Cable outlet for a servo motor's encoder, IP65, on a case near 95 °C. It stands on a flat pad with two M2 threads 14 mm apart and 3.3 deep; their midpoint is the datum. The pad's opening, 9.2 mm across by 5.1 along the motor, is centred 0.85 mm behind it. A gasket round the opening, 11.4 by 7.3 mm and 1.3 thick, must be squeezed to 1 mm. A 6 mm cable with six 0.5 mm cores leaves forward. Its jacket carries a crimped ring, 6.2 mm across and 2.2 long. Another outlet, 19 mm wide, begins 52.7 mm ahead on the same line, and the cable must pass beside it. The pad ends 5.8 mm behind the datum, and 15 mm of height is free. Fitters may hang the motor, 7 N, from the cable. 20,000 a year.

The cap has to seal twice, at the pad and round the cable. I mould it in flame-rated PBT with 30% glass, with one slide for the cable's bore.

Feet at both sides of the gasket stand on the pad and fix the squeeze at 1 mm, however hard the screws are tightened. The screw heads sit on ledges 3.3 mm high, outside the gasket.

A bulkhead splits the inside. Behind it is a dry room over the opening. Ahead of it is a well that is filled with resin round jacket, ring and cores; a 2.3 mm passage lets the cores through. The spout's bore is 6 mm at its inner end, so the 6.2 mm ring and the resin round it cannot follow a pull on the cable.

The spout is turned 25° sideways, which takes the cable past the outlet ahead. The block behind the spout has walls of 1.1 mm and is 9.3 mm high and 19.2 wide. It ends 4.6 mm behind the datum, on the pad.

The model, in CadQuery:

```python
"""Encoder cap."""

import math
import cadquery as cq

BOND = 0.06  # play ahead of the gasket, in its channel
M2_CLEAR = 2.2
CAP_REAR, CAP_HALF, CAP_R, CAP_DRAFT = 4.6, 9.6, 1.6, 1
CAP_LEAN = 1.6  # the sides lean in above the screw ledges
CAP_WALL = 1.1
CAP_SLOPE = (1.2, 1.6)  # the bevel of the rear edge: long, high
CAP_SCREW_Y, CAP_LEDGE, CAP_FLUTE_R = 7, 3.3, 2.6
LOOP_X, LOOP_L, LOOP_W, LOOP_CORNER_R, LAND = -0.85, 5.1, 9.2, 0.6, 1.1  # the gasket's middle, its inside with the corners' radius, and the width of its band
X_BULKHEAD = LOOP_X + LOOP_L / 2 + LAND  # ahead of this wall the cap is a well, filled with resin round the cable's end
CHANNEL_W, LOOP_ROOM_H = 12.8, 2.4  # between the feet, and under the ledges
GASKET_GAP = 1
SPOUT_WALL, SPOUT_ROOT = 0.85, 1.25
SIGNAL_WIRE = 0.5
ENCODER_CAP = dict(front=11.7, high=9.3, edge=0.7, cable=6, inner=(9, -4.7, 5.05), turn=-25, spout=6,
                   lay=0.7, core=SIGNAL_WIRE)
CORE_ROOM = 0.2


def tan(degrees):
    return math.tan(math.radians(degrees))


def polar(radius, degrees):
    return radius * math.cos(math.radians(degrees)), radius * math.sin(math.radians(degrees))


def rounded_rect(length, width, radius):
    return cq.Sketch().rect(length, width).vertices().fillet(radius)


def half_space(origin, normal):
    """A block large enough to take all that lies ahead of a plane."""
    return cq.Workplane(cq.Plane(origin, normal=normal)).rect(80, 80).extrude(80)


def cone(plane, r1, r2, height, offset=0):
    place = cq.Location(plane) * cq.Location((0, 0, offset))
    return cq.Workplane(obj=cq.Solid.makeCone(r1, r2, height).moved(place))


def spout_plane(cap):
    """At the inner end of a cap's spout, z along the cable."""
    return cq.Plane(cap["inner"], (0, 0, 1), (*polar(1, cap["turn"]), 0))


def cap_flutes(cap, radius, z):
    return (
        cq.Workplane("XY", origin=(0, 0, z))
        .pushPoints([(0, CAP_SCREW_Y + 4), (0, -CAP_SCREW_Y - 4)])
        .slot2D(8 + 2 * radius, 2 * radius, 90)
        .extrude(cap["high"], taper=-CAP_DRAFT)
    )


def cap_block(cap, inset=0):
    """A cap's drafted block; with an inset, the room in it."""
    slope = cq.Vector(-CAP_SLOPE[1], 0, CAP_SLOPE[0]).normalized()
    sections = []
    for z in (0, CAP_LEDGE, cap["high"] - inset):
        drawn_in = inset + z * tan(CAP_DRAFT)
        lean = CAP_LEAN * max(z - CAP_LEDGE, 0) / (cap["high"] - CAP_LEDGE)
        section = rounded_rect(cap["front"] + CAP_REAR - 2 * drawn_in, 2 * (CAP_HALF - drawn_in - lean), CAP_R - inset / 2)
        sections.append(section.moved(cq.Location(((cap["front"] - CAP_REAR) / 2, 0, z))))
    return (
        cq.Workplane("XY")
        .placeSketch(*sections)
        .loft(ruled=True)
        .faces(">Z")
        .edges()
        .fillet(cap["edge"] * (1 - inset / 3))
        .cut(half_space(cq.Vector(CAP_SLOPE[0] - CAP_REAR, 0, cap["high"]) - slope * inset, slope))
    )


def gasket_channel():
    """Between a cap's feet, open to the rear."""
    return cq.Workplane("XY", origin=(X_BULKHEAD + BOND - 2 * CAP_REAR, 0, 0)).box(
        2 * CAP_REAR, CHANNEL_W, GASKET_GAP, centered=(False, True, False)
    )


def lead_room(cap):
    """The dry room inside the gasket's loop."""
    return (
        cq.Workplane("XY", origin=(LOOP_X, 0, 0))
        .placeSketch(rounded_rect(LOOP_L, LOOP_W, LOOP_CORNER_R))
        .extrude(cap["high"], taper=CAP_DRAFT)
        .intersect(cap_block(cap, CAP_WALL))
        .cut(cap_flutes(cap, CAP_FLUTE_R + CAP_WALL, LOOP_ROOM_H))
    )


def cap_well(cap):
    """The room for the cable's end, between bulkhead and spout."""
    return (
        cap_block(cap, CAP_WALL)
        .cut(cap_flutes(cap, CAP_FLUTE_R + CAP_WALL, 0))
        .cut(half_space(cap["inner"], (*polar(1, cap["turn"]), tan(CAP_DRAFT))))
        .cut(half_space((X_BULKHEAD, 0, 0), (-1, 0, tan(CAP_DRAFT))))
    )


def well_length(cap):
    """Along the cable, from the spout back to the bulkhead."""
    return (cap["inner"][0] - X_BULKHEAD) / polar(1, cap["turn"])[0]


def core_passage(cap):
    """The pin that opens the bulkhead for the cores, in line with the spout."""
    return (
        cq.Workplane(spout_plane(cap))
        .circle(cap["lay"] + cap["core"] / 2 + CORE_ROOM)
        .extrude(-(well_length(cap) + 2 * LAND))
    )


cap = ENCODER_CAP

bore = cap["cable"] / 2
shell = cap_block(cap).union(cone(spout_plane(cap), bore + SPOUT_ROOT, bore + SPOUT_WALL, cap["spout"]))
for room in (gasket_channel(), lead_room(cap), cap_well(cap), core_passage(cap)):
    shell = shell.cut(room)
shell = shell.cut(cone(spout_plane(cap), bore, bore + 0.07, cap["spout"] + 0.2, offset=-0.2))
shell = shell.cut(cap_flutes(cap, CAP_FLUTE_R, CAP_LEDGE))
for y in (CAP_SCREW_Y, -CAP_SCREW_Y):
    shell = shell.cut(cone(cq.Plane((0, y, 0)), M2_CLEAR / 2 + 0.07, M2_CLEAR / 2, CAP_LEDGE))

result = shell
```
